Five needle positioners on the right of a probe station are held down by vacuum, 0.6 bar below atmosphere, and each must switch on and off without disturbing the others. This part shares one supply among five hand-turned cocks in a row, 13 mm apart. Each cock is a 4.96 mm plug under a 10 mm knob. From the part's underside, the plug ends at 3.2 mm, has its side port at 5.7 mm, an O-ring at 8.3 mm and a groove for an M3 keeping screw at 11.3 mm; the knob's shoulder rests at 14 mm. A hose stem with a 5.03 mm spigot, 3 mm long, is pressed in below each plug. The supply arrives at the right end through an M5 elbow. Two brackets carry the part from below, with M3 threads 34.5 mm to each side of the middle cock and 1.5 mm ahead of the cocks' line. Sixty a year are needed.

A supply drilled through the middle of the cocks would be blocked by the first closed plug. The gallery therefore runs beside them, 3.3 mm behind their axes. At 3 mm diameter, and 3.3 mm in its left half, it cuts less than 1 mm into each 5 mm bore, so at least 2.3 mm stays open past every plug, and a plug's side port meets it when turned to the rear.

The body is an aluminium bar of 78 x 13 x 14 mm, milled and drilled, with standard cutters only. The gallery is drilled from both ends, which halves the depth of each hole. One end takes the elbow, the other an M4 plug. The cock bores are reamed afterwards, across the gallery, and go right through: the plug enters from above and the hose stem from below.

Each keeping screw comes in from the rear at 11.3 mm, about 2.5 mm above the gallery, so its thread opens no leak into the supply.

The O-ring is 5.4 mm across on its plug, 0.2 mm proud of the bore all round, and a sharp mouth would cut it as it goes in. Each bore therefore has a 60 degree countersink to 5.8 mm at the top, 0.7 mm deep, which still leaves the knob's 7 mm shoulder a seat 0.6 mm wide. The O-ring must also pass the keeping screw's hole, whose edge could cut it too. These holes are tapped before the bores are reamed, and their edges inside the bores are smoothed afterwards.

The model, in OpenSCAD:

```openscad
// Right manifold.

$fn = 96;
eps = 0.01;

M3_CLEAR = 3.4;
M3_COUNTERBORE = 6.2;
M4_PITCH = 0.7;

MANIFOLD = [78, 13, 14];
MANIFOLD_SCREWS = [for (x = [-34.5, 34.5]) [x, -2.5]];
COCKS = [for (k = [-2:2]) 13 * k];
COCK_Y = -1;
COCK_D = 5;
COCK_MOUTH = 5.8;  // wider than the O-ring on its plug, 5.4
COCK_KEEPER = 11.3;
GALLERY_D = 3;
GALLERY_L = 37.5;  // drilled so far from the elbow's end, the rest from the plug's
GALLERY_Y = 2.3;
GALLERY_Z = 5.7;

length = MANIFOLD[0];
width = MANIFOLD[1];
height = MANIFOLD[2];
edge = 0.5;
sink = (COCK_MOUTH - COCK_D) / 2 / tan(30);  // depth of the 60 degree countersink

// The way a hole runs from the face it enters
DOWN = [0, 0, 0];
LEFT = [0, 90, 0];
RIGHT = [0, -90, 0];
FRONT = [-90, 0, 0];

// A hole that enters at the point and runs that way, in [diameter, depth] steps.
module drilled(point, way, steps) {
    translate(point) rotate(way)
        for (s = steps)
            translate([0, 0, -s[1]]) cylinder(d = s[0], h = s[1] + eps);
}

module bar() {
    rotate([90, 0, 90])
        linear_extrude(length, center = true)
            polygon([
                [-width / 2, 0],
                [width / 2, 0],
                [width / 2, height - edge],
                [width / 2 - edge, height],
                [-width / 2 + edge, height],
                [-width / 2, height - edge]
            ]);
}

difference() {
    bar();

    for (x = COCKS) {
        drilled([x, COCK_Y, height], DOWN, [[COCK_D, height + eps]]);
        // the countersink leads the O-ring in
        translate([x, COCK_Y, height - sink])
            cylinder(d1 = COCK_D, d2 = COCK_MOUTH + 2 * eps * tan(30), h = sink + eps);
        // tapped before the bore is reamed; its edge in the bore is then smoothed
        drilled([x, width / 2, COCK_KEEPER], FRONT, [[3, width / 2 - COCK_Y]]);
    }

    // the gallery grazes each bore
    drilled([length / 2, GALLERY_Y, GALLERY_Z], LEFT,
            [[5, 5], [4.2, 6.6], [GALLERY_D, GALLERY_L + eps]]);
    drilled([-length / 2, GALLERY_Y, GALLERY_Z], RIGHT,
            [[4, 7.5], [4 - M4_PITCH, length - GALLERY_L]]);

    for (p = MANIFOLD_SCREWS)
        drilled([p[0], p[1], height], DOWN,
                [[M3_CLEAR, height + eps], [M3_COUNTERBORE, 3]]);
}
```
